- Passes a gearmotor's torque to the toothed ring of a track wheel on a pool cleaning robot.
- Datum: the end face of the motor shaft, outward positive.
- Shaft: square, 5.5 mm across flats and 7.2 across its turned-off corners, from -10 to 0, tapped M3.
- Wheel ring: 58 teeth, module 2, 20°, profile shift -0.3, from -5 to +4.5. Its axis is 70.7 mm away as assembled, and nearer 70 once the track pulls.
- The wheel's rim begins at +4.5 and must never be touched; the seal housing ends at -11.
- Torque 0.8 N m at 140 rpm, 1.45 N m at peak, both ways.
- Runs in pool water with fine sand, without grease.
- 60,000 a year.

Without grease, in water, the teeth should be plastic, so I mould the pinion in acetal. It has 12 teeth for a ratio of 4.8. A profile shift of +0.3 keeps so few teeth from being undercut at the root, and matches the ring's -0.3.

The teeth are 8 mm wide and end 2 mm short of the wheel's rim. The square needs more length than that, so the hub runs 4.5 mm further back and the socket is 10 mm deep. Its flats have no draft and stay 0.02 mm clear a side over all 10 mm. At 1.45 N m they bear about 20 MPa if the pressure rises evenly towards the corners, and about 26 since that play keeps the middle of each flat out of touch. A draft of 0.6° would open the socket by 0.1 mm a side towards its mouth, while acetal gives only about 0.03 mm at 20 MPa. The floor end would then take roughly 60 MPa, close to acetal's yield, and work loose. To release without draft, the socket's core is polished lengthwise, and a sleeve pushes the pinion off it by the hub's end. The hub, 12.6 mm across, leaves about 2.6 mm of wall over the corners.

A solid blank would sink and pull the teeth out of shape. A ring-shaped recess therefore parts hub from teeth and leaves a 2.5 mm web. Four 2 mm ribs cross it behind the socket's corners, where the torque enters. An M3 screw through the web holds the pinion on.

The part in CadQuery (millimetres):

```python
"""Drive pinion. z = 0 is the teeth's inner end, 5.5 mm inward of the shaft's end face, and z points outward. WHEEL_X, PINION_X and SHAFT_END_X are measured from the robot's middle."""

import math
import cadquery as cq

FINE_DRAFT = 0.6
WHEEL_X = 191.5
MODULE = 2
PRESSURE_ANGLE = 20
SHIFT = 0.3
BACKLASH = 0.25
GEAR_FACE = 8
PINION_TEETH = 12
PINION_X = WHEEL_X - 2 - GEAR_FACE  # leaves the wheel room to float and rock
SHAFT_END_X = 187
SQUARE, SQUARE_D, SQUARE_LENGTH = 5.5, 7.2, 10  # the shafts' ends, across flats and corners


def polar(radius, angle):
    return radius * math.cos(math.radians(angle)), radius * math.sin(math.radians(angle))


def involute(teeth, shift, thinner, addendum, dedendum):
    """The outline of a spur gear, with a tooth on its x axis."""
    pitch, angle = MODULE * teeth / 2, math.radians(PRESSURE_ANGLE)
    base, tip, root = pitch * math.cos(angle), pitch + MODULE * (shift + addendum), pitch + MODULE * (shift - dedendum)
    inv = lambda a: math.tan(a) - a
    half = lambda r: math.degrees((MODULE * (math.pi / 2 + 2 * shift * math.tan(angle)) - thinner) / (2 * pitch) + inv(angle) - inv(math.acos(min(base / r, 1))))
    radii = (base, (base + tip) / 2, tip)
    gear = cq.Workplane("XY").moveTo(*polar(root, -half(base)))
    for middle in (k * 360 / teeth for k in range(teeth)):
        rise, fall = ([polar(r, middle + way * half(r)) for r in radii] for way in (-1, 1))
        gear = (
            gear.lineTo(*rise[0])
            .threePointArc(rise[1], rise[2])
            .threePointArc(polar(tip, middle), fall[2])
            .threePointArc(fall[1], fall[0])
            .lineTo(*polar(root, middle + half(base)))
            .threePointArc(polar(root, middle + 180 / teeth), polar(root, middle + 360 / teeth - half(base)))
        )
    return gear.close()


def square_end(length, play=0):
    """The square on a motor shaft's end, with its corners turned off."""
    return (
        cq.Workplane("XY")
        .rect(SQUARE + 2 * play, SQUARE + 2 * play)
        .extrude(length)
        .intersect(cq.Workplane("XY").circle(SQUARE_D / 2 + play).extrude(length))
    )


# Four ribs tie the hub to the teeth, behind the socket's corners
seat = SHAFT_END_X - PINION_X
groove = (
    cq.Workplane("XZ")
    .polyline([(6.3, 0), (8, 0), (7.9, seat), (6.4, seat)])
    .close()
    .revolve(360, (0, 0, 0), (0, 1, 0))
)
ribs = (
    cq.Workplane(cq.Plane((0, 0, seat), (1, 0, 0), (0, 0, -1)))
    .polarArray(7.2, 45, 360, 4)
    .rect(3, 2)
    .extrude(seat, taper=FINE_DRAFT)
)
hub = (
    cq.Workplane(cq.Plane((0, 0, 0), (1, 0, 0), (0, 0, -1)))
    .circle(12.6 / 2)
    .extrude(SQUARE_LENGTH - seat, taper=FINE_DRAFT)
)

# A blind socket for a motor shaft's square. It has no draft, so that the flats bear over their whole depth.
socket = square_end(SQUARE_LENGTH, 0.02).translate((0, 0, seat - SQUARE_LENGTH))

result = (
    involute(PINION_TEETH, SHIFT, BACKLASH, 0.9, 1.2)
    .extrude(GEAR_FACE)
    .cut(groove)
    .union(ribs)
    .union(hub)
    .cut(socket)
    .cut(cq.Workplane("XY").circle(3.3 / 2).extrude(GEAR_FACE))
)
```
